In a small motor, enamelled wire of 0.4 mm is wound tightly into slots with stamped edges. Something has to keep the wire off the iron along each slot.
- Slot, measured from the motor's axis: it lies between two poles 45 degrees apart, each 3 mm wide. The pole shoes' backs are at 14.4 mm and reach 3.6 mm from the pole's centreline. The yoke's flats are at 18.6 mm and meet in a 1.5 mm radius midway between the poles. The roots at the poles have a 0.4 mm radius.
- The stack is 31 mm long.
- At each end, a coil former's skirt enters the slot 0.25 mm from the pole's side.
- 24 V; windings up to 130 °C.
- Eight slots a motor, 24,000 pieces a year.

The tightest place is the 0.25 mm between the pole's side and the former's skirt. Film of 0.2 mm leaves 0.05 mm there to slide in. PET suits the 130 °C winding, and at 24 V the film's work is to resist cutting by the stamped edges.

Each liner is cut flat from film and creased hot over a form, so it keeps the slot's shape when pushed in from the end. It follows one pole's side, the yoke and the next pole's side in one piece, with no joint where wire could reach iron. The outside of its bends has a 0.5 mm radius, which clears the 0.4 mm roots.

At the mouth, a 2.6 mm lip turns along the back of each shoe. It ends 4.1 mm from the pole's centreline, 0.5 mm past the shoe's edge, so the wire cannot touch that edge. The liner is as long as the stack, 31 mm; the skirts overlap it at both ends.

CAD program (build123d, mm):

```python
"""Slot liner. It lines the slot between the pole on x and the next one."""

import math
from build123d import *

SHEET, STATOR_SHEETS = 0.5, 62
STACK_L = SHEET * STATOR_SHEETS
POLES = 8
POLE_W = 3
SHOE_BACK = 14.4
YOKE = 18.6
LINER_T, LINER_R, LINER_LIP = 0.2, 0.3, 2.6  # film between the coils and the iron
POCKET_R = 1.5


def polar(r, angle):
    return r * math.cos(math.radians(angle)), r * math.sin(math.radians(angle))


LINER_CORNER_Y = (YOKE - POCKET_R) * math.tan(math.radians(180 / POLES))

half = 180 / POLES
with BuildPart() as liner:
    with BuildSketch():
        with BuildLine():
            for inset in (0, LINER_T):
                back, side, yoke = SHOE_BACK + inset, POLE_W / 2 + inset, YOKE - inset
                bend, radius = POCKET_R - inset, LINER_R + LINER_T - inset
                FilletPolyline((back, POLE_W / 2 + LINER_LIP), (back, side), (yoke, side), (yoke, LINER_CORNER_Y), radius=radius)
                CenterArc((YOKE - POCKET_R, LINER_CORNER_Y), bend, 0, half)
            Line((SHOE_BACK, POLE_W / 2 + LINER_LIP), (SHOE_BACK + LINER_T, POLE_W / 2 + LINER_LIP))
            middle = Vector(YOKE - POCKET_R, LINER_CORNER_Y)
            Line(middle + polar(POCKET_R, half), middle + polar(POCKET_R - LINER_T, half))
        make_face()
    extrude(amount=STACK_L / 2, both=True)
    mirror(about=Plane.XZ.rotated((0, 0, half)))

result = liner.part
```
